A cable duct hangs under a robot's elbow, open at the bottom. This piece closes it and comes off for service.
- Datum: the elbow axis, on the duct's flat rim. x runs along the duct.
- The rim's outline is a circle of radius 75.5 on the axis and one of radius 30.5 at x = 158, joined by tangents.
- Six M4 threads, 10 deep, face down at (-5.7, ±64.8), (65, ±48.5) and (134, ±28).
- A cable clamp at x = 100 reaches 17 mm below the rim. It is 37 mm across and 12 mm long.
- Screw heads must not stand out where people or goods brush past.
- It carries no load but knocks. Dry indoor use.
- The moulder's or founder's tool may only open and shut. 800 are needed a year.

ABS takes knocks, and 800 a year justify a simple two-plate mould. Everything therefore has to release along one line: the hollow opens at the rim, the screw wells open outward, and the upright walls have draft.

The lid is 24 mm high with a 3 mm wall. That leaves 21 mm inside, 4 more than the clamp needs. A 4 mm skirt follows the duct's outline, 0.4 mm inside it, and below it the sides slope in by 23 mm.

The six heads sit in wells 8.4 mm wide at the bottom. Each well ends 3 mm from the rim plane, so an M4 × 12 screw with a 1 mm spring washer has 8 mm left for the thread. The wells join the side wall, and the hollow is shaped round them to keep the plastic even.

The model, in FreeCAD:

```python
"""Elbow lid, drawn upside down: the rim lies on z = 0, and z points down from the duct."""

import math
import FreeCAD as App
import Part
from FreeCAD import Vector

CLEAR = {3: 3.4, 4: 4.5, 5: 5.5, 6: 6.6, 8: 9.0, 10: 11.0}
DRAFT = 1.2


def polar(r, angle, x=0, y=0):
    return x + r * math.cos(math.radians(angle)), y + r * math.sin(math.radians(angle))


def both_sides(points, z):
    return [(x, side * y, z) for x, y in points for side in (1, -1)]


def drawn_in(height, angle=DRAFT):
    return height * math.tan(math.radians(angle))


LID_WALL = 3
LID_SKIRT = 4
LID_WELL = 8.4
ELBOW_R, ELBOW_NOSE_R, ELBOW_POST_X = 75, 30, 158
ELBOW_LID_HEIGHT = 24
ELBOW_LID_INSET = 23
ELBOW_LID_SCREWS = [polar(65, 95), (65, 48.5), (134, 28)]


def hull(*discs):
    """The wire round discs (x, y, r), listed counter-clockwise."""
    following = discs[1:] + discs[:1]
    ways = [math.degrees(math.atan2(y1 - y0, x1 - x0) - math.acos((r0 - r1) / math.hypot(x1 - x0, y1 - y0)))
            for (x0, y0, r0), (x1, y1, r1) in zip(discs, following)]
    edges = []
    for k, ((x, y, r), (x1, y1, r1)) in enumerate(zip(discs, following)):
        a, b = ways[k - 1], ways[k]
        arc = [Vector(*polar(r, t, x, y), 0) for t in (a, a + (b - a) % 360 / 2, b)]
        edges.append(Part.Arc(*arc).toShape())
        edges.append(Part.LineSegment(arc[-1], Vector(*polar(r1, b, x1, y1), 0)).toShape())
    return Part.Wire(edges)


def rod(d, z0, z1, x=0, y=0):
    return Part.makeCylinder(d / 2, z1 - z0, Vector(x, y, z0))


def skinned(sections):
    """A solid through wires of like outline."""
    return Part.makeLoft(sections, True, True)


def edges_at(shape, z):
    return [e for e in shape.Edges if all(abs(v.Z - z) < 1e-4 for v in e.Vertexes)]


def elbow_outline(inset=0):
    return hull((0, 0, ELBOW_R - inset), (ELBOW_POST_X, 0, ELBOW_NOSE_R - inset))


def outward(outline, x, y):
    """The way from a point to the nearest place on an outline."""
    point = Vector(x, y, 0)
    nearest = outline.distToShape(Part.Vertex(point))[1][0][0]
    return (nearest - point).normalize()


def wall_boss(outline, x, y, d, reach, z0, z1):
    """A boss that is joined to the wall beside it; it narrows from z0 toward z1."""
    way = outward(outline, x, y) * reach
    sections = []
    for z, r in ((z0, d / 2), (z1, d / 2 - drawn_in(abs(z1 - z0)))):
        section = hull((x, y, r), (x + way.x, y + way.y, r))
        sections.append(section.translated(Vector(0, 0, z)))
    return skinned(sections)


def lid_form(outline, height, inset, wall=0):
    """The outside of a lid, or with wall its hollow; the rim lies on z = 0."""
    slope = inset / (height - LID_SKIRT)
    knee, across = LID_SKIRT - wall * 0.3, wall * math.hypot(1, slope)
    form = skinned([outline(i).translated(Vector(0, 0, z))
                    for z, i in ((0, wall - drawn_in(knee, 1)), (knee, wall), (height - wall, inset + across - wall * slope))])
    return form.makeFillet(3.5 - wall * 0.7, edges_at(form, height - wall))


def lid_wells(outline, height, screws):
    """The recesses for the screw heads, drawn out toward the rim to keep the wall even, and the holes below them."""
    d = LID_WELL + 2 * drawn_in(height - LID_WALL)
    return [wall_boss(outline(), x, y, d, 2, height, LID_WALL).fuse(rod(CLEAR[4], -1, LID_WALL, x, y))
            for x, y, _ in both_sides(screws, 0)]


def lid_room(outline, height, inset, screws):
    room = lid_form(outline, height, inset, LID_WALL)
    d = LID_WELL + 4 + 2 * drawn_in(height)
    for x, y, _ in both_sides(screws, 0):
        room = room.cut(wall_boss(outline(), x, y, d, 8, height + 1, -1))
    return room.removeSplitter()


def lid(outline, height, inset, screws):
    part = lid_form(outline, height, inset)
    part = part.cut(lid_room(outline, height, inset, screws))
    for well in lid_wells(outline, height, screws):
        part = part.cut(well)
    return part.removeSplitter()


result = lid(elbow_outline, ELBOW_LID_HEIGHT, ELBOW_LID_INSET, ELBOW_LID_SCREWS)
Part.show(result)
```
